An M12 × 1.5 screw sets the spring of a relief valve, and this nut must hold it at its setting and stop oil from creeping out along it. The nut tightens against the flat end of a 28 mm hexagon plug, where the screw emerges from a 12.3 mm hole. An O-ring of 12 mm bore and 2 mm cord seals between the two. On the nut's other side sits a 21.5 mm round cap with its own O-ring in a 17.5 mm recess, so that face must be flat. The spring pushes on the screw with up to 168 N. Oil behind the joint is near atmospheric pressure, at up to 80 °C. Annual need: 1,500.

A bought nut would lock the screw but has no place for the O-ring, so I turn this one from 22 mm hexagon bar in free-cutting steel.

The face towards the plug has a recess 17.5 mm across and 1.5 mm deep. It squeezes the 2 mm cord by a quarter, and the metal around it then meets the plug, so tightening can't crush the ring further. The other face stays plain for the cap, flat out to 21.5 mm, where the corner chamfer starts.

At 8 mm thick, the nut keeps 6.5 mm of thread behind the recess, a little over four turns. That is plenty for 168 N and the tightening load of a hand spanner.

The model, in CadQuery:

```python
"""Locknut."""

from math import cos, radians, tan
import cadquery as cq

M12 = (12, 1.5, 10.5)
GLAND_H = 1.5
NUT_AF = 22
NUT_T = 8
NUT_GLAND_D = 17.5


def hexagon_chamfer(flats):
    """(diameter, depth) at both ends of the 30 degree chamfer on a hexagon's corners."""
    face, over = flats - 0.5, flats * 1.2
    return [(face, 0), (over, (over - face) / 2 * tan(radians(30)))]


def hexagon(flats, length):
    (face, _), (over, drop) = hexagon_chamfer(flats)
    envelope = (
        cq.Workplane("XZ")
        .polyline([
            (0, 0),
            (face / 2, 0),
            (over / 2, drop),
            (over / 2, length - drop),
            (face / 2, length),
            (0, length),
        ])
        .close()
        .revolve(360, (0, 0, 0), (0, 1, 0))
    )
    return (
        cq.Workplane("XY")
        .polygon(6, flats / cos(radians(30)))
        .extrude(length)
        .intersect(envelope)
    )


result = (
    hexagon(NUT_AF, NUT_T)
    .faces("<Z").workplane(origin=(0, 0, 0))
    .circle(NUT_GLAND_D / 2)
    .cutBlind(-GLAND_H)
    .faces(">Z").workplane(origin=(0, 0, 0))
    .hole(M12[0])
)
```
